A steel battery lid, 3 mm thick, turns on two shoulder screws with 10 mm shoulders, 10 mm long, set in the bulkheads at its ends. The lug links lid and screw. From the screw's axis, the lid's underside is 13 mm above and the inner face of its turned-down edge 13 mm inboard; the bend between them has a 3 mm inside radius. Between the bulkhead and the lid's end there are 22 mm. When somebody leans 200 N on the edge of the fully open lid, its stop levers about 3.5 kN onto each screw. Allow for rain and no regular greasing. With 160 needed a year, keep it simple.

The load comes from the lid's stop: 3.5 kN on a 10 mm shoulder. An 8 mm plate gives a bearing pressure of 3,500 / (10 × 8) = 44 MPa, and leaves 1 mm of play on each side within the 10 mm shoulder.

The lug fills the corner of the lid. Its top edge lies under the sheet and its end against the turned-down edge, so it can be welded on two sides and positions itself in the corner. Along the screw's axis nothing stops it: its outer face must be set 22 − 1 − 8 = 13 mm in from the lid's end before welding, to keep the 1 mm of play on each side. A 4 mm bevel on that corner clears the bend. From the pin it runs 60 mm along the lid and tapers to 4 mm, which spreads the pull into the thin sheet.

Around the 10.3 mm hole at least 7.8 mm of steel remains, or 28 MPa across the two sides. The hole is 0.3 mm loose so that a painted, unlubricated hinge still turns. S235 is strong enough, and laser cutting finishes the part.

CAD program (FreeCAD, mm):

```python
"""Hinge lug."""

import FreeCAD as App
import Part
from FreeCAD import Vector

DECK = 926
LID_T = 3
HINGE = (439, 910)
HINGE_LUG_T = 8

r = DECK - LID_T - HINGE[1]
points = [(-r, -r), (10, -r), (60, r - 4), (60, r), (4 - r, r), (-r, r - 4)]
outline = [Vector(x, y, -HINGE_LUG_T / 2) for x, y in points]
lug = Part.Face(Part.makePolygon(outline + outline[:1])).extrude(Vector(0, 0, HINGE_LUG_T))

# Rounded lower corners
for point, radius in zip(points, [4, 10]):
    corner = Vector(*point, 0)
    lug = lug.makeFillet(radius, [e for e in lug.Edges if e.CenterOfMass.distanceToPoint(corner) < 0.001])

lug = lug.cut(Part.makeCylinder(10.3 / 2, HINGE_LUG_T, Vector(0, 0, -HINGE_LUG_T / 2)))

result = lug
Part.show(result)
```
